Below the painted nose of a small driverless car, a dark apron has to close the front down toward the road. It must leave at least 100 mm above the ground at ride height and shrug off spray and grit; 60 a year.

Heights count from the ground, widths from the car's middle. The nose is a 4 mm ABS shell that ends at 190 mm, and the apron continues its curve from behind. At each side a wheel-arch lip reaches down to 124 mm, with its inner edge 431 mm out, and covers the apron's end. Two frame brackets support the apron from behind through elastic adhesive, on pads 40 mm wide and 32 mm high, centred 125 mm out and 154 mm up.

A separate apron keeps the nose's tool shallow, and the part that scrapes first can have its own colour. It is vacuum-formed from ABS like its neighbour, so the two expand alike and a thin rigid glue line between them holds.

It runs from 124 to 212 mm above the ground. The top 22 mm lie behind the nose's edge as the glue flange, set back by the nose's 4 mm and 0.1 mm of glue. The lower edge ends level with the lips and leaves 24 mm over the required clearance. The ends reach 436 mm from the middle, so each lip laps over them by 5 mm and hides the cut.

The wall is 4 mm. Between 138 and 170 mm, where the brackets are bonded, the back is plain skin with nothing in the way.

The model, in build123d:

```python
"""Front skirt."""

import math
from bisect import bisect
from functools import cache
from build123d import *

AXLE_Z = 225
SIDE_ROWS = [(0, 499), (400, 499), (520, 499), (700, 489), (850, 464), (1000, 423), (1150, 368)]  # z, half width
PLAN_ROWS = [(-900, 92), (-600, 40), (-300, 10), (0, 0), (300, 9), (600, 44), (900, 105)]  # x, how far the side draws in
ROOF_ROWS = [(-700, 962), (-480, 1045), (-250, 1096), (0, 1108), (250, 1095), (400, 1068), (520, 1019), (650, 921), (760, 820)]  # x, z
NOSE_ROWS = [(100, -950, 0), (240, -956, 2), (340, -936, 7), (440, -870, 18), (600, -765, 40), (740, -700, 58),
             (830, -652, 53), (930, -622, 44), (1050, -606, 38)]  # z, x, bow
TAIL_ROWS = [(100, 830), (260, 872), (370, 876), (495, 836), (618, 762), (740, 682), (850, 600)]  # z, x
BROW_ROWS = [(740, 610), (790, 660), (825, 686), (855, 692), (950, 684)]  # z, x
BOW_Y = 300  # bows, corners and crowns are the fall at this distance from the middle
ROOF_CROWN, TAIL_BOW, TAIL_CORNER, BROW_BOW, BROW_CORNER = 15, 18, 7, 18, 3
NOSE_ROUND, TAIL_ROUND, PEAK_ROUND, SHOULDER_ROUND, BROW_BLEND, LAND_ROUND = 270, 80, 66, 42, 40, 8
DECK_Z = 1085  # the flat under the turret
DECK_SWELL = 6  # carries the flat on under the turret's front wall
DISPLAY_LAND, TAIL_LAND = (580, 952, 37), (746, 615, 58)  # x and z of the middle, slope
FRONT_ARCH_X = -668
REAR_ARCH_X = 656
FRONT_WING_ROWS = [(-40, 268, 1), (0, 268, 1.15), (40, 268, 1), (90, 269, 0.85), (130, 300, 1.22), (170, 282, 1.3), (220, 270, 1.35)]  # angle, lip, flare
REAR_WING_ROWS = [(-40, 268, 0.05), (0, 268, 0.35), (40, 268, 0.55), (80, 270, 0.95), (120, 272, 1.6), (160, 272, 1.5), (220, 270, 1.4)]
FRONT_FACE, REAR_FACE = (532, -480, 0.08, 1400), (542, 580, 0.11, 1750)  # half width, where, lean, radius in plan
FRONT_CREST, REAR_CREST = (410, 0.5, 650), (405, 0.65, 1000)  # y, inward slope, fullness
CREST_ROUND, LIP_ROUND, FRONT_BLEND, REAR_BLEND = 60, 26, 85, 60
WALL = 4
TAIL_WALL = 3.5
BOND = 0.1
NET_PITCH = 12
NOSE_BOTTOM = 190
FRONT_SKIRT = (436, 124, NOSE_BOTTOM + 22)


def curve(rows, column=1):
    """A smooth curve through rows of (station, value, ...); it runs straight on past its ends."""
    us, vs = [r[0] for r in rows], [r[column] for r in rows]
    steps = [b - a for a, b in zip(us, us[1:])]
    rates = [(b - a) / h for a, b, h in zip(vs, vs[1:], steps)]
    slopes = [rates[0], *((p * k + q * h) / (h + k) for p, q, h, k in zip(rates, rates[1:], steps, steps[1:])), rates[-1]]

    def value(u):
        i = bisect(us, u) - 1
        if i < 0 or i == len(steps):
            i = max(i, 0)
            return vs[i] + slopes[i] * (u - us[i])
        t = (u - us[i]) / steps[i]
        return vs[i] + steps[i] * t * (rates[i] * t * (3 - 2 * t) + (1 - t) * (slopes[i] * (1 - t) - slopes[i + 1] * t))
    return value


def rounded(a, b, width):
    """Height over what lies behind both of two faces, their edge rounded off over that width."""
    return max(a, b) + max(1 - abs(a - b) / width, 0) ** 3 * width / 6


def blended(a, b, width):
    """Height over two bodies that are joined by a blend of that width."""
    return -rounded(-a, -b, width)


def ease(u, start, end):
    t = min(max((u - start) / (end - start), 0), 1)
    return t * t * (3 - 2 * t)


side_y, plan_in, roof_z, tail_x, brow_x = (curve(r) for r in (SIDE_ROWS, PLAN_ROWS, ROOF_ROWS, TAIL_ROWS, BROW_ROWS))
nose_x, nose_bow = curve(NOSE_ROWS), curve(NOSE_ROWS, 2)
front_wing = (curve(FRONT_WING_ROWS), curve(FRONT_WING_ROWS, 2), *FRONT_CREST)
rear_wing = (curve(REAR_WING_ROWS), curve(REAR_WING_ROWS, 2), *REAR_CREST)


def wing(out, y, up, face, lip, flare, crest, inward, fullness):
    """A wing, swept round its wheel: it flares from the lip of its face up to a crest, and falls from there toward the middle."""
    angle = 90 - math.degrees(math.atan2(out, up))
    r, slope = math.hypot(out, up) - lip(angle), flare(angle)
    rise = lambda depth: slope * depth * (1 - depth / fullness)
    outer = (r - rise(min(face - y, 250))) / math.hypot(1, slope)
    inner = (r - rise(face - crest) + inward * (crest - y)) / math.hypot(1, inward)
    return rounded(rounded(outer, inner, CREST_ROUND), y - face, LIP_ROUND)


def wing_face(x, z, width, widest_x, lean, radius):
    return width + lean * (z - AXLE_Z) - (x - widest_x) ** 2 / (2 * radius)


def over(x, z, land):
    x0, z0, angle = land
    return (x - x0) * math.sin(math.radians(angle)) + (z - z0) * math.cos(math.radians(angle))


def body_form(x, y, z):
    """Height of a point over the body: a cabin of side, nose, tail, brow and roof, with three flat lands and four wings."""
    y = abs(y)
    bow = (y / BOW_Y) ** 2
    tail = rounded(x - tail_x(z) + TAIL_BOW * bow + TAIL_CORNER * bow ** 3, 1.2 * over(x, z, TAIL_LAND), LAND_ROUND)
    tail = blended(tail, x - brow_x(z) + BROW_BOW * bow + BROW_CORNER * bow ** 3, BROW_BLEND)
    cabin = rounded(y - side_y(z) + plan_in(x), nose_x(z) + nose_bow(z) * bow - x, NOSE_ROUND)
    cabin = rounded(cabin, 0.8 * tail, TAIL_ROUND)
    land = 1.25 * over(x, z, DISPLAY_LAND)
    swell = DECK_SWELL * ease(x, -420, -320) * ease(x, -150, -270) * ease(y, 245, 170) if -420 < x < -150 else 0
    roof = rounded(z - roof_z(x) - swell + ROOF_CROWN * bow, land - LAND_ROUND, LAND_ROUND)
    cabin = rounded(rounded(cabin, rounded(roof, z - DECK_Z, LAND_ROUND), PEAK_ROUND + SHOULDER_ROUND * bow), land, LAND_ROUND)
    if x < 0:
        return blended(cabin, wing(FRONT_ARCH_X - x, y, z - AXLE_Z, wing_face(x, z, *FRONT_FACE), *front_wing), FRONT_BLEND)
    return blended(cabin, wing(x - REAR_ARCH_X, y, z - AXLE_Z, wing_face(x, z, *REAR_FACE), *rear_wing), REAR_BLEND)


def normal(form, x, y, z):
    here = form(x, y, z)
    return Vector(form(x + 0.001, y, z) - here, form(x, y + 0.001, z) - here, form(x, y, z + 0.001) - here).normalized()


def meet(form, start, way, reach=100.0):
    """How far along a ray from inside a form its surface lies."""
    height = lambda t: form(start[0] + way[0] * t, start[1] + way[1] * t, start[2] + way[2] * t)
    for _ in range(60):
        here = height(reach)
        if abs(here) < 1e-4:
            break
        reach -= max(min(here / max(100 * (height(reach + 0.01) - here), 0.15), 40), -40)
    return reach


def waterlines(form, starts, way):
    """Points and normals of level sections, met along one way from rows of points inside the form."""
    rows = [[Vector(*start) + Vector(way) * meet(form, start, way) for start in row] for row in starts]
    return [[(p, normal(form, *p)) for p in row] for row in rows]


@cache
def skirt_lines(end, half, z0, z1):
    starts = [[(end * 800, (half + 10) * k / 44, z) for k in range(-44, 45)] for z in range(z0 - NET_PITCH, z1 + 2 * NET_PITCH, NET_PITCH)]
    return waterlines(body_form, starts, (end, 0, 0))


def spline(points):
    return Edge.make_spline(points, parameters=list(range(len(points))))


def lofted(sections):
    """A loft through sections that each lie between two rows of points."""
    wires = [Wire([spline(a), Edge.make_line(a[-1], b[-1]), spline(b[::-1]), Edge.make_line(b[0], a[0])]) for a, b in sections]
    ends = [Face.make_surface_from_curves(spline(a), spline(b)) for a, b in (sections[0], sections[-1])]
    return Solid(Shell([*Solid.make_loft(wires).faces()[:4], *ends]))


def skin(rows, outer, inner):
    """The wall between two heights over a form."""
    return lofted([[[p + n * height for p, n in row] for height in (outer, inner)] for row in rows])


def outline(corners, grow=0):
    """A face through corners (u, v, radius), grown by so much all round."""
    with BuildSketch() as sketch:
        Polygon(*[c[:2] for c in corners], align=None)
        for u, v, radius in corners:
            if radius:
                fillet(sketch.vertices().sort_by_distance((u, v, 0))[0], radius)
        if grow:
            offset(amount=grow, kind=Kind.INTERSECTION)
    return sketch.sketch


def field(u0, u1, v0, v1, radius=0):
    return outline([(u0, v0, radius), (u1, v0, radius), (u1, v1, radius), (u0, v1, radius)])


def prism(plane, face, start=-1300, end=1300):
    """A face drawn on a plane, from start to end along its normal."""
    return [Solid.extrude(plane.offset(start).from_local_coords(f), plane.z_dir * (end - start)) for f in face.faces()]


def skirt_height(end):
    return -BOND - (TAIL_WALL if end > 0 else WALL)


def skirt(end, half, z0, z1):
    """It is bonded behind the lower edge of nose or tail."""
    with BuildPart() as part:
        add(skin(skirt_lines(end, half, z0, z1), skirt_height(end), skirt_height(end) - WALL))
        add(prism(Plane.YZ, field(-half, half, z0, z1)), mode=Mode.INTERSECT)
    return part.part


result = skirt(-1, *FRONT_SKIRT)
```
